In a small four-wheeled pipe tractor, an 8 mm roller chain links the front and rear axle of each side, one wheel like this on each axle. The chain may wander sideways by up to 1 mm.

- Chain: ISO 05B-1, 8 mm pitch, 5 mm rollers, 3 mm between inner plates, plates 7.1 mm high.
- Ratio 1:1. The two chain runs lie about 36 mm apart at the axles.
- Axle: 15 mm, with a 5 x 5 mm key standing 2 mm proud; the shortest key is 10 mm long.
- Along the axle, from the outer clamping face: chain centre at 5.5 mm, inner clamping face at 12 mm.
- Peak torque 15 N m, all of it on one axle at worst.
- Greased, in dry gas, 25 rpm.
- 480 a year.

A 36 mm pitch circle on 8 mm pitch gives 14 teeth: 8 / sin(180° / 14) = 35.95 mm. At 15 N m the chain pulls 830 N.

I turn the blank from C45, mill the teeth, broach the keyway and black it. The front key carries 2,000 N on 2 x 10 mm, or 100 MPa, which C45 stands.

The tooth row is 2.8 mm wide, to run between plates 3 mm apart. Chain that wanders would climb on square teeth, so both sides curve in on an 8 mm radius, 1 mm a side. The 0.8 mm tip still enters a chain that is up to 1.1 mm out of line.

The hub is 26 mm in diameter. That leaves 3.2 mm over the keyway and about 1 mm under the chain's plates. It is 12 mm long and is clamped on both ends, so the hub itself sets the chain line.

The part in FreeCAD (millimetres):

```python
"""Sprocket. z runs outward along the axle from the tractor's centre plane; the outer clamping face lies at z = 44, the inner one at z = 32."""

import math
import FreeCAD as App
import Part
from FreeCAD import Vector

SIDES = (-1, 1)
KEYS = {8: (2, 1.2, 1.0), 15: (5, 3, 2.3)}  # DIN 6885 by shaft: width, depth in the shaft, depth in the hub
SLIP, LEAD = 0.04, 0.5  # play of a pilot on its diameter; lead-in chamfer
AXLE_D = 15
AXLE_BEARINGS = (45, 72)
CHAIN_PITCH = 8
ROLLER_D = 5
CHAIN_X = 38.5
SPROCKET_TEETH, SPROCKET_TIP, SPROCKET_T, SPROCKET_HUB, SPROCKET_IN, SHIM_T = 14, 39, 2.8, 26, 32, 1
SPROCKET_R = CHAIN_PITCH / 2 / math.sin(math.pi / SPROCKET_TEETH)
TOOTH_RELIEF, TOOTH_SIDE_R = 1, CHAIN_PITCH  # ISO 606: both sides of a tooth curve in toward its tip, which leads it between the chain's plates
RELIEF_START_R = SPROCKET_TIP / 2 - math.sqrt(TOOTH_RELIEF * (2 * TOOTH_SIDE_R - TOOTH_RELIEF))
AXIS = Vector(0, 0, 1)


def section(*corners):
    """Half the section of a turned piece: corners (r, z), or (r, z, chamfer)."""
    points = []
    for k, corner in enumerate(corners):
        here = Vector(0, corner[0], corner[1])
        near = [Vector(0, *corners[n % len(corners)][:2]) for n in (k - 1, k + 1)]
        points += [here + (p - here).normalize() * corner[2] for p in near] if len(corner) > 2 else [here]
    return Part.Face(Part.makePolygon(points + points[:1]))


def keyway(z0, z1, shaft=AXLE_D):
    wide, _, deep = KEYS[shaft]
    return Part.makeBox(wide, shaft / 2 + deep, z1 - z0 + 2, Vector(-wide / 2, 0, z0 - 1))


def roller_cylinder(r, angle):
    """A cylinder about the roller that sits at this angle on the pitch circle."""
    cylinder = Part.makeCylinder(r, 2 * SPROCKET_T, Vector(SPROCKET_R, 0, CHAIN_X - SPROCKET_T))
    return cylinder.rotated(Vector(0, 0, 0), AXIS, angle)


out, bore, seat = AXLE_BEARINGS[0] - SHIM_T, (AXLE_D + SLIP / 2) / 2, ROLLER_D / 2 + 0.1
rollers = [90 + 360 * k / SPROCKET_TEETH for k in range(SPROCKET_TEETH)]
teeth = Part.makeCylinder(SPROCKET_R - 0.6, 2 * SPROCKET_T, Vector(0, 0, CHAIN_X - SPROCKET_T))
flanks = []
for a, b in zip(rollers, rollers[1:] + rollers[:1]):  # a flank is the path of the next roller
    flanks.append(roller_cylinder(CHAIN_PITCH - seat - 0.05, a).common(roller_cylinder(CHAIN_PITCH - seat - 0.05, b)))
teeth = teeth.multiFuse(flanks)
for a in rollers:
    teeth = teeth.cut(roller_cylinder(seat, a))

low, high = (CHAIN_X + side * SPROCKET_T / 2 for side in SIDES)
half_turn = math.asin((SPROCKET_TIP / 2 - RELIEF_START_R) / TOOTH_SIDE_R) / 2
mid_r = RELIEF_START_R + TOOTH_SIDE_R * math.sin(half_turn)
mid_relief = TOOTH_SIDE_R * (1 - math.cos(half_turn))
inner_low, inner_high = Vector(0, SPROCKET_HUB / 2 - 1, low), Vector(0, SPROCKET_HUB / 2 - 1, high)
start_low, start_high = Vector(0, RELIEF_START_R, low), Vector(0, RELIEF_START_R, high)
tip_low = Vector(0, SPROCKET_TIP / 2, low + TOOTH_RELIEF)
tip_high = Vector(0, SPROCKET_TIP / 2, high - TOOTH_RELIEF)
profile = Part.Wire([
    Part.LineSegment(inner_low, start_low).toShape(),
    Part.Arc(start_low, Vector(0, mid_r, low + mid_relief), tip_low).toShape(),
    Part.LineSegment(tip_low, tip_high).toShape(),
    Part.Arc(tip_high, Vector(0, mid_r, high - mid_relief), start_high).toShape(),
    Part.LineSegment(start_high, inner_high).toShape(),
    Part.LineSegment(inner_high, inner_low).toShape(),
])
sprocket = Part.Face(profile).revolve(Vector(0, 0, 0), AXIS, 360)
sprocket = sprocket.common(teeth)
hub = section((bore, SPROCKET_IN, LEAD), (SPROCKET_HUB / 2, SPROCKET_IN, LEAD), (SPROCKET_HUB / 2, out, LEAD), (bore, out, LEAD))
sprocket = sprocket.fuse(hub.revolve(Vector(0, 0, 0), AXIS, 360))
sprocket = sprocket.cut(keyway(SPROCKET_IN, out))

result = sprocket.removeSplitter()
Part.show(result)
```
